A drone's leg swings up by 70 degrees in flight. We need the joint at its top, which links leg tube, pivot and drive. Measure from the pivot's axis, down along the leg and inboard from it.

- Pivot: 4.98 mm screw shoulder between cheeks 24.5 mm apart, with a 0.5 mm washer on each side.
- Leg: aluminium tube, 25 mm outside and 0.8 mm thick, axis 11 mm inboard, upper end 53 mm down. It must not turn or slip.
- Drive link: swings on a 6 mm shoulder screw with an M4 thread, 36 mm inboard and 54 mm down. The screw seats 18.1 mm to one side of the leg's middle plane, and the link runs just outside that seat.
- Hard landing: the link pushes the screw inboard with 800 N, about 15 degrees downward. The pivot answers with 700 N across the leg, and the tube bends with 30 N m where it enters.
- Outdoors, 8,000 a year.

Forces of 700 to 800 N cross in a small space, so I choose metal: A380, die-cast, with the tube's socket bored to size.

The pivot eye is 23.2 mm long, which leaves 0.3 mm in all between the washers. From it a neck runs down to the socket. It is an I-section with 4 mm flanges and a 5 mm web. At 44 mm below the pivot, 700 N gives 31 N m on about 860 mm³, or 36 MPa. The link pushes about 20 mm beside the leg's middle plane, so it also twists the neck: 800 N × cos 15° × 20 mm is 15.5 N m. On a torsion constant of about 1,270 mm⁴ that gives 61 MPa of shear in the 5 mm web. Together, √(36² + 3 × 61²) is about 110 MPa, against a yield of about 160 MPa for A380.

The link's screw stands well to one side. A round boss alone would be a slender post, so an ear 5 mm thick and 17 mm high backs it almost up to its seat. I estimate about 100 MPa at the ear's root from the load's offset and slant together, to be tested.

The socket holds 35 mm of tube in 2 mm walls. A 0.5 mm saw cut lets an M3 screw clamp it, and the lugs close before the wall yields. A hole for one rivet fixes the leg's angle.

The model, in CadQuery:

```python
"""Leg socket."""

import math
import cadquery as cq

DRAFT = 1.5
PITCH = {2.5: 0.45, 3: 0.5, 4: 0.7, 5: 0.8}
CLEAR = {2.2: 2.6, 2.5: 2.9, 3: 3.4, 4: 4.5}
LUG_R = 4.6
LUG_HALF = 6
LUG_GAP = 4.4
SAW_D, SAW_W, SAW_DIP = 32, 0.5, 0.8  # die-cast clamps are sawn, so that their lugs meet before the wall yields
RIVET_HOLE = 3.3
PIVOT_D = 5
LEG_E = -11
LEG_D = 25
LEG_SEAT = 53
LEG_MOUTH = 88
LEG_CLAMP = 83
LEG_SLIT = 11
LEG_RIVET = 62
NECK_HALF, NECK_FLANGE, NECK_WEB, NECK_SOLID = 11, 4, 5, 9
EAR_T, EAR_H = 5, 17  # the ear backs the link's boss up to just under the link
LEG_EYE = 11.6
GATE_FLAT = 5.35
CRANK_Y = 22.1
LINK_PIN_L = 4
LINK_ON_LEG = (-36, -54)
LINK_Y = CRANK_Y - LINK_PIN_L
LEG_LUG_X = LEG_E - LEG_D / 2 - LUG_GAP - 1


def side(x=0, z=0, y=0):
    """Sketch x and z; a pad of positive height grows toward -y."""
    return cq.Workplane("XZ", origin=(x, y, z))


def spun(profile):
    """Revolves points (r, z) about the leg's axis."""
    return side(LEG_E).polyline(profile).close().revolve(360, (0, 0, 0), (0, 1, 0))


def drill(at, way, mouth, r, depth):
    """A drilled hole along y, toward +y or -y by its way."""
    points = [(0, -0.3), *mouth, (r, depth), (0, depth + r / math.tan(math.radians(59)))]
    return (
        cq.Workplane("XY", origin=at)
        .polyline([(x, way * y) for x, y in points])
        .close()
        .revolve(360, (0, 0, 0), (0, 1, 0))
    )


def hole(at, way, d, depth):
    return drill(at, way, [(d / 2, -0.3)], d / 2, depth)


def tapped(at, way, size, depth):
    r = round(size - PITCH[size], 2) / 2
    mouth = [(size / 2, -0.3), (size / 2, depth), (r, depth)]
    return drill(at, way, mouth, r, depth + 3 * PITCH[size])


# socket and neck
r, top = LEG_D / 2 + 2, 6.5 - LEG_SEAT
neck_end = -LEG_SEAT - 1
neck = [(-5, 0), (LEG_E - 9, neck_end), (LEG_E + 8.5, neck_end), (5.2, 0)]
body = spun([(0, -LEG_MOUTH), (r, -LEG_MOUTH), (r, 1 - LEG_SEAT), (r - 4, top), (0, top + 0.4)])
body = body.union(side().polyline(neck).close().extrude(NECK_HALF, both=True, taper=DRAFT))

# pockets on both sides of the neck's web
POCKET_R = 1.5


def within_neck(start, end, z, inward):
    """The x at height z of a neck edge moved in by the flange and the corner radius."""
    slope = (end[0] - start[0]) / (end[1] - start[1])
    return start[0] + slope * (z - start[1]) + inward * (NECK_FLANGE + POCKET_R) * math.hypot(1, slope)


low, high = top + 2 + POCKET_R, -NECK_SOLID - POCKET_R
pocket = [
    (within_neck(neck[0], neck[1], high, 1), high),
    (within_neck(neck[0], neck[1], low, 1), low),
    (within_neck(neck[3], neck[2], low, -1), low),
    (within_neck(neck[3], neck[2], high, -1), high),
]
for way in (-1, 1):
    body = body.cut(
        side(y=way * NECK_HALF)
        .polyline(pocket)
        .close()
        .offset2D(POCKET_R)
        .extrude(way * (NECK_HALF - NECK_WEB / 2), taper=3)
    )

# pivot boss, with a flat for the gate
body = body.union(side().circle(11 / 2).extrude(LEG_EYE, both=True, taper=DRAFT))
body = body.cut(cq.Workplane("XY", origin=(0, 0, GATE_FLAT)).rect(6, 2 * LEG_EYE).extrude(1))

# ear and boss for the link
link_x, link_z = LINK_ON_LEG
ear_end = LEG_E - 7
body = body.union(
    side((link_x + ear_end) / 2, link_z)
    .slot2D(ear_end - link_x + EAR_T, EAR_T)
    .extrude(-EAR_H, taper=DRAFT)
)
body = body.union(side(link_x, link_z).circle(11 / 2).extrude(-LINK_Y, taper=DRAFT))
for d, y, depth in ((5, 0, -LINK_Y / 2), (3, LINK_Y, LINK_Y / 2)):
    body = body.cut(side(link_x, link_z, y).circle(d / 2).extrude(depth, taper=2))

# clamp lugs
lug_root = LEG_E - (LEG_D / 2 - 1)
body = body.union(
    side((lug_root + LEG_LUG_X) / 2, -LEG_CLAMP)
    .slot2D(lug_root - LEG_LUG_X + 2 * LUG_R, 2 * LUG_R)
    .extrude(LUG_HALF, both=True, taper=DRAFT)
)

# bore, with a chamfered mouth and the cast end above the seat
bore = LEG_D / 2
body = body.cut(
    spun([
        (0, -LEG_MOUTH),
        (bore + 0.5, -LEG_MOUTH),
        (bore, 0.5 - LEG_MOUTH),
        (bore, -LEG_SEAT),
        (bore - 1.2, -LEG_SEAT),
        (bore - 4, 4 - LEG_SEAT),
        (0, 4 - LEG_SEAT),
    ])
)

# a slitting saw runs in from the socket's mouth
saw_x = LEG_E - ((LEG_D + SAW_D) / 2 - SAW_DIP)
saw_start, saw_end = -LEG_MOUTH - SAW_D / 2, -LEG_MOUTH + LEG_SLIT
body = body.cut(
    side(saw_x, (saw_start + saw_end) / 2)
    .slot2D(saw_end - saw_start + SAW_D, SAW_D, 90)
    .extrude(SAW_W / 2, both=True)
)

SOCKET_HOLES = [
    hole((0, -LEG_EYE, 0), 1, PIVOT_D + 0.02, 27),
    tapped((link_x, LINK_Y, link_z), -1, 4, 6.5),
    hole((LEG_LUG_X, -LUG_HALF, -LEG_CLAMP), 1, CLEAR[3], LUG_HALF),
    tapped((LEG_LUG_X, LUG_HALF, -LEG_CLAMP), -1, 3, 7),
    hole((LEG_E, -LEG_D / 2 - 2, -LEG_RIVET), 1, RIVET_HOLE, 4),
]
for drilled in SOCKET_HOLES:
    body = body.cut(drilled)

result = body
```
